This is the long side member of a hospital rack's frames, two in the upper and two in the lower, or 800 a year. From its middle, the corner posts stand at 344 mm each way, with 14 mm spacers or screw heads on their axes, and joining plates reach 60 mm inward from there; two cross members 20 mm high butt against it at 115 mm each way and, in the upper frame, bring down 105 N each. A plastic tray's skirt passes 12.5 mm outboard of the posts' line and is held by M4 screws at the middle and at 246 mm each way, tilted 3° because the skirt leans. Everything is wiped with disinfectant.

The cross members set a height of 20 mm, so square 304 tube of 20 × 20 × 1.5 mm matches them and welds flush. Taken as a beam between the posts, it carries 105 N × 229 mm = 24 Nm. With a section modulus of 607 mm³, rounded corners allowed for, that is 40 MPa.

It is 664 mm long, so each end stops 12 mm from a post's axis. That clears the spacer by 5 mm and leaves 48 mm on the joining plate.

A 1.5 mm wall is too thin for an M4 thread, so three 6 mm holes take blind rivet nuts. They are drilled at the skirt's 3° and lie about 1 mm below half height, where bending hardly stresses the wall. Sawing and drilling are all it needs, and the lower frame uses the same piece.

The part in CadQuery (millimetres):

```python
"""Long tube."""

import math
import cadquery as cq


def sin(degrees):
    return math.sin(math.radians(degrees))


def cos(degrees):
    return math.cos(math.radians(degrees))


def tan(degrees):
    return math.tan(math.radians(degrees))


RIVET_NUT = (6, 9, 1)  # M4: body, head and head's height
WALL = 3  # formed ABS covers
POST_X = 344
POST_Y = 265
RACK_RIM, RACK_DRAFT = 17, 3
TRAY_Z = 814
TRAY_FLOOR = 31
TRAY_SCREWS, TRAY_SCREW_Z = (-246, 0, 246), 17
TUBE = 20
TUBE_WALL = 1.5
TUBE_R = 2
FRAME_RIM = 11.8
TUBE_Y = POST_Y + FRAME_RIM - TUBE / 2
LONG_TUBE = 2 * (POST_X - 12)
UPPER_FRAME = TRAY_Z + TRAY_FLOOR - WALL - TUBE


def box_tube(size, length):
    """Along x, about its own axis."""
    bore = (
        cq.Workplane("XY")
        .box(length, size[0] - 2 * TUBE_WALL, size[1] - 2 * TUBE_WALL)
        .edges("|X")
        .fillet(TUBE_R - TUBE_WALL)
    )
    return cq.Workplane("XY").box(length, *size).edges("|X").fillet(TUBE_R).cut(bore)


def tube_wall():
    """Where the tray screws enter the long tube."""
    seat_y = POST_Y + RACK_RIM - TRAY_SCREW_Z * tan(RACK_DRAFT) - TUBE_Y
    seat_z = TRAY_Z + TRAY_SCREW_Z - UPPER_FRAME - TUBE / 2
    return cq.Plane(
        origin=(0, TUBE / 2, seat_z + (TUBE / 2 - seat_y) * tan(RACK_DRAFT)),
        xDir=(1, 0, 0),
        normal=(0, cos(RACK_DRAFT), sin(RACK_DRAFT)),
    )


screw_holes = (
    cq.Workplane(tube_wall())
    .workplane(offset=1)
    .pushPoints([(x, 0) for x in TRAY_SCREWS])
    .circle(RIVET_NUT[0] / 2)
    .extrude(-(TUBE_WALL + 2))
)

tube = box_tube((TUBE, TUBE), LONG_TUBE).cut(screw_holes)

result = tube
```
